All lines of a welding robot enter through one plate at the back of its base. Datum: base centreline and underside; y sideways, z up. The base has a window from y −94 to 94, z 40 to 98. Round it is a flat seat, y ±115 and z 26 to 118, with M5 tapped holes at y −103, 0 and 103, z 32 and 106.

The plate carries three connectors:
- A rectangular power socket centred at y −20, z 69. Its body is 111 × 34, and four M4 screws on 130 × 32 go in from outside.
- A welding socket with M20 thread and nut at y 75, z 82.
- A gas coupling with M12 thread and nut at y 75, z 52.

Leads lie on the floor, so someone will trip over them: allow 300 N. Dust and spatter. 1,200 plates a year.

It is a flat plate full of holes, so I cut it by laser and leave it unbent. Mild steel, 4 mm thick, serves two needs.

The first is the trip load. At the welding socket, 24 and 50 mm from the screw rows, a 60 mm strip less the hole sees 300 × 24 × 50 / 74 / (39.5 × 4² / 6) = 46 MPa when the lead is pulled straight out. A downward pull is worse: at the end of a plug that stands some 80 mm out, it gives 300 × 80 × 50 / 74 / (39.5 × 4² / 6) = 154 MPa. Mild steel yields at 235, so the plate holds. The second is thread: the power socket's M4 screws go straight into the plate, and 4 mm gives nearly six turns. So there are no loose nuts behind the largest connector, where the wires are densest.

The cut-out is 112 × 35, half a millimetre clear all round. The two round holes are 20.5 and 12.5 mm. The plate measures 222 × 86.5 mm, so it overlaps the window on every side and stays on the flat seat. It is tumbled to take the burrs off the wire openings, then powder-coated with the four M4 holes plugged, as powder would choke their threads.

The part in build123d (millimetres):

```python
"""Panel. Its x is the brief's y and its y the brief's z; its own z runs inward from the outer face at 0."""

import math
from collections import namedtuple
from build123d import *

LEAD_IN = 0.4
PITCH = {3: 0.5, 4: 0.7, 5: 0.8, 6: 1, 8: 1.25, 10: 1.5, 12: 1.75, 16: 2}
CLEARANCE = {3: 3.4, 4: 4.5, 5: 5.5, 6: 6.6, 8: 9, 10: 11, 12: 13.5, 16: 18}
SHEET, HEAVY_SHEET = 4, 6
STAND_SHEET = 8  # not used for this plate
BEND_R, BEND_K = {SHEET: 5, HEAVY_SHEET: 8, STAND_SHEET: 9}, 0.38


def at(axis, level, u=0, v=0):
    """The point at that level along an axis; u and v are the other two coordinates, in the order x, y, z."""
    return Vector({"X": (level, u, v), "Y": (u, level, v), "Z": (u, v, level)}[axis[-1]])


def way(side):
    return at(side, -1 if side[0] == "-" else 1)


def seat(side, level, spot=(0, 0), turn=0):
    """A place on a face, with z toward that side."""
    return Plane(at(side, level, *spot), x_dir=at(side, 0, 1, 0), z_dir=way(side)).location * Rot(0, 0, turn)


def grid(us, vs):
    return [(u, v) for u in us for v in vs]


def oblong(u0, u1, v0, v1, r=0):
    return [(u0, v0, r), (u1, v0, r), (u1, v1, r), (u0, v1, r)]


def corner_arcs(corners, inset=0):
    """Start, middle, end and signed radius of the arc at each corner (u, v, radius) of an outline moved in by inset."""
    points = [Vector(u, v) for u, v, _ in corners]
    sense = math.copysign(1, sum(a.cross(b).Z for a, b in zip(points, points[1:] + points[:1])))
    arcs = []
    for k, p in enumerate(points):
        a, b = (p - points[k - 1]).normalized(), (points[(k + 1) % len(points)] - p).normalized()
        turn = math.atan2(a.cross(b).Z, a.dot(b))
        hand = math.copysign(1, turn)
        p = p + Vector(-a.Y - b.Y, a.X + b.X) * (sense * inset / (1 + a.dot(b)))
        r = max(corners[k][2] - inset * hand * sense, 0.5) if corners[k][2] else 0
        reach = r * math.tan(abs(turn) / 2)
        arcs.append((p - a * reach, p + (b - a).normalized() * (r / math.cos(turn / 2) - r), p + b * reach, r * hand))
    return arcs


def outline(axis, level, corners, inset=0):
    arcs = [([at(axis, level, p.X, p.Y) for p in arc[:3]], arc[3]) for arc in corner_arcs(corners, inset)]
    edges = []
    for (points, r), (following, _) in zip(arcs, arcs[1:] + arcs[:1]):
        edges += [Edge.make_three_point_arc(*points)] if r else []
        edges.append(Edge.make_line(points[2], following[0]))
    return Wire(edges)


def prism(axis, low, high, corners, inset=0):
    return Solid.extrude(Face(outline(axis, low, corners, inset)), at(axis, high - low))


Cut = namedtuple("Cut", "kind name axis start end spots size cored", defaults=[0])


def tapped(name, axis, start, end, spots, d):
    return Cut("tap", name, axis, start, end, spots, d)


def pilot_hole(cut):
    """Diameter of the drill that goes before a tap or reamer, and how much deeper it goes."""
    if cut.kind == "tap":
        return round(cut.size - PITCH[cut.size], 2), 2 * PITCH[cut.size]
    return (round(cut.size - 0.21, 1), int(cut.kind == "ream")) if cut.kind in ("ream", "jig") else (cut.size, 0)


def machine(cuts):
    """Takes the features out of the part that is being built."""
    for cut in cuts:
        if cut.kind == "face":
            add(prism(cut.axis, cut.start, cut.end, cut.spots), mode=Mode.SUBTRACT)
            continue
        r, depth = cut.size / 2, abs(cut.end - cut.start)
        wall = [(r + LEAD_IN, 0), (r, LEAD_IN), (r, depth)] if cut.kind == "bore" else [(r, 0), (r, depth)]
        if cut.kind in ("drill", "tap", "ream", "jig"):
            d, more = pilot_hole(cut)
            wall += [(d / 2, depth), (d / 2, depth + more)] if more else []
            depth += more + d / 2 * math.tan(math.radians(20))
        section = Face(Wire.make_polygon([(u, 0, -v) for u, v in [(0, 0), *wall, (0, depth)]]))
        hole, side = Solid.revolve(section, 360, Axis.Z), "+-"[cut.start < cut.end] + cut.axis
        add([seat(side, cut.start, spot) * hole for spot in cut.spots], mode=Mode.SUBTRACT)


Flat = namedtuple("Flat", "thickness corners holes bends windows", defaults=[(), ()])


def fold(solid, thickness, start, end, angle):
    along = (Vector(end) - Vector(start)).normalized()
    left = Vector(-along.Y, along.X)
    allowance = math.radians(abs(angle)) * (BEND_R[thickness] + BEND_K * thickness)
    near = Plane(Vector(start) - left * allowance / 2, z_dir=left)
    fixed, flap = solid.split(near, Keep.BOTTOM), solid.split(near.offset(allowance), Keep.TOP)
    hinge = Axis(near.origin + Vector(0, 0, thickness + BEND_R[thickness] if angle > 0 else -BEND_R[thickness]), along * math.copysign(1, angle))
    knee = Solid.revolve(max(fixed.faces(), key=lambda f: f.center().dot(left)), abs(angle), hinge)
    return fixed.fuse(knee, flap.translate(-left * allowance).rotate(hinge, abs(angle))).solid()


PANEL_SCREWS = grid((-103, 0, 103), (32, 106))
MAIN_SOCKET, WELD_SOCKET, GAS_SOCKET = (-20, 69), (75, 82), (75, 52)
MAIN_CUTOUT, MAIN_SOCKET_SCREWS = (112, 35), grid((-65, 65), (-16, 16))  # of a heavy-duty bulkhead housing of size 24 B
SOCKET_SCREWS = [(MAIN_SOCKET[0] + u, MAIN_SOCKET[1] + v) for u, v in MAIN_SOCKET_SCREWS]
PANEL_T = SHEET
PANEL = Flat(PANEL_T, oblong(-111, 111, 26.5, 113, 10), [(CLEARANCE[5], PANEL_SCREWS), (20.5, [WELD_SOCKET]), (12.5, [GAS_SOCKET])], (),
             [oblong(*(middle + side * size / 2 for middle, size in zip(MAIN_SOCKET, MAIN_CUTOUT) for side in (-1, 1)), 2)])
PANEL_CUTS = [tapped("socket screws", "Z", 0, PANEL_T + 2, SOCKET_SCREWS, 4)]
flat = PANEL
cuts = PANEL_CUTS

with BuildPart() as piece:
    extrude(Face(outline("Z", 0, flat.corners)), flat.thickness, dir=(0, 0, 1))
    for d, spots in flat.holes:
        with Locations(*spots):
            Hole(d / 2)
    for window in flat.windows:
        add(prism("Z", 0, flat.thickness, window), mode=Mode.SUBTRACT)
    for bend in flat.bends:
        add(fold(piece.solid(), flat.thickness, *bend), mode=Mode.REPLACE)
    machine(cuts)

result = piece.part
```
